Please design the fixed middle panel of a drop-leaf dining table. Datum is the centre of its underside, x along the table's hinge edges. Solid edge strips 2 mm thick go on all four edges and bring it to 840 x 330 mm. The hinged panels on either side are 18 mm thick and must lie flush with it above and below.

Four steel hinge plates, 2.5 mm thick, lie under each long edge at x = ±125 and ±375. Each takes three 3.5 mm countersunk screws: two at y = ±151.5, 13 mm either side of the plate's centre, and one on centre at y = ±134.5. The panel sits on a box 415 x 228 mm, centred. Two 16 mm thick bars in the box have holes for 4 mm screws at x = ±130, y = -45, 0 and 45.

People sit on it: 1000 N, spread. Rooms are heated, the furniture around it is teak, and nothing may show on the upper face. 2,000 a year.

Flush neighbours fix the thickness at 18 mm, and the edge strips leave a core of 836 x 326 mm. A solid board would shrink and swell across its width in a heated room, so I use teak-veneered plywood, which can be screwed down without slots.

Strength is not the problem. The panel overhangs the box by 212 mm at each end. That part's share of 1000 N is 253 N at 106 mm, or 26.9 N·m, which gives 1.5 MPa in the full section.

The screws need more care. 16 mm screws through the hinge plates enter 13.5 mm and leave 4.5 mm above their tips. 30 mm screws through the bars enter 14 mm and leave 4 mm. All 30 pilots are 14.5 mm deep, 2.5 mm in diameter for the hinges and 2.8 mm for the bars.

Every hole is in the underside, so a CNC router cuts the outline and drills the pilots in one set-up, with the show face down.

The part in FreeCAD (millimetres):

```python
"""Top."""

import FreeCAD as App
import Part
from FreeCAD import Vector

LENGTH = 840
TOP_W = 330
BOARD = 18
LEAF_GAP = 1
LIPPING = 2  # thickness; each strip is rounded before it is glued on, and the long ones form the corners
CORE_W = TOP_W - 2 * LIPPING
CLEAT_X = 130
CLEAT_PITCH = 45
HINGE_XS = (-375, -125, 125, 375)
HINGE_HOLES = [(14, -13), (31, 0), (14, 13)]
PIN_Y = (TOP_W + LEAF_GAP) / 2
PILOT_D = 2.5
WIDE_PILOT_D = 2.8
PILOT_DEPTH = 14.5
CLEAT_YS = (-CLEAT_PITCH, 0, CLEAT_PITCH)
TOP_PILOTS = [(x + v, s * (PIN_Y - u)) for s in (-1, 1) for x in HINGE_XS for u, v in HINGE_HOLES]
CLEAT_PILOTS = [(s * CLEAT_X, y) for s in (-1, 1) for y in CLEAT_YS]


core_l = LENGTH - 2 * LIPPING
top = Part.makeBox(core_l, CORE_W, BOARD, Vector(-core_l / 2, -CORE_W / 2, 0))
pilots = [Part.makeCylinder(PILOT_D / 2, PILOT_DEPTH, Vector(x, y, 0)) for x, y in TOP_PILOTS]
pilots += [Part.makeCylinder(WIDE_PILOT_D / 2, PILOT_DEPTH, Vector(x, y, 0)) for x, y in CLEAT_PILOTS]
top = top.cut(pilots)

result = top
Part.show(result)
```
